This part is the body of a hand-held chime. A child grips it in one hand while twelve metal tubes hang below it.

- Each tube hangs on its own closed loop of 1.5 mm cord, which passes through the part from front to back and is threaded doubled, with a needle.
- Measured from the middle of the underside, the loops sit at a pitch of 24.5 mm, the outermost at ±134.75 mm.
- Each loop is closed by a knot 5 mm across and 10 mm long, with a 3 mm tail at each end. No knot may stand out of the part, where fingers would pick at it.
- Any loop may be pulled down with 90 N, half on each leg.
- At least 20 mm of height must stay clear above the cords for the fingers.
- Room: 330 mm long, 60 mm high, 27 mm thick. Mass: 170 g at most.
- Indoor use, sticky hands, damp cloth.
- 20,000 a year, at low cost.

Pine keeps a solid bar light: 300 × 40 × 23 mm weighs about 135 g, where beech would weigh about 189 g. The grain runs lengthwise. The blank is planed, sawn, routed and drilled, then varnished against damp and dirt.

Two cords side by side need 3 mm, so the holes are 3.5 mm. The knot doesn't fit in that, so each hole is counterbored from the back, 6 mm wide and 16 mm deep, for the knot and both tails. The thickness follows: 16 mm of pocket and 7 mm of wood in front.

The holes lie 10 mm above the underside, which leaves 7 mm of wood below each pocket and 27 mm above it for the hand. Between pockets 18.5 mm remains. At 90 N the pull across the grain is 90/(23 × 18.5) = 0.2 MPa, well within pine's strength, though the cord may dent the hole's edge. The length leaves 12.25 mm of wood beyond the end pockets. The edges round the front and back faces are eased by 1 mm for the hand.

The model, in CadQuery:

```python
"""Bar. Origin in the middle of the underside; the grain runs along x."""

import cadquery as cq

NOTES, PITCH = 12, 24.5
BAR_LENGTH, BAR_HEIGHT = 300, 40
BAR_THICK = 23
BAR_CORNER, BAR_EASE = 1.5, 1
BAR_HOLE, BAR_HOLE_UP = 3.5, 10
POCKET_D, POCKET_DEPTH = 6, 16  # each hole is counterbored from the back to take its loop's knot
XS = [(i - (NOTES - 1) / 2) * PITCH for i in range(NOTES)]

bar = (
    cq.Workplane("XY")
    .box(BAR_LENGTH, BAR_THICK, BAR_HEIGHT, centered=(True, True, False))
    .edges("|Y")
    .fillet(BAR_CORNER)
    .faces("<Y or >Y")
    .edges()
    .fillet(BAR_EASE)
)

back = cq.Workplane("ZX", origin=(0, BAR_THICK / 2, BAR_HOLE_UP))
bar = (
    bar.copyWorkplane(back)
    .pushPoints([(0, x) for x in XS])
    .cboreHole(BAR_HOLE, POCKET_D, POCKET_DEPTH)
)

result = bar
```
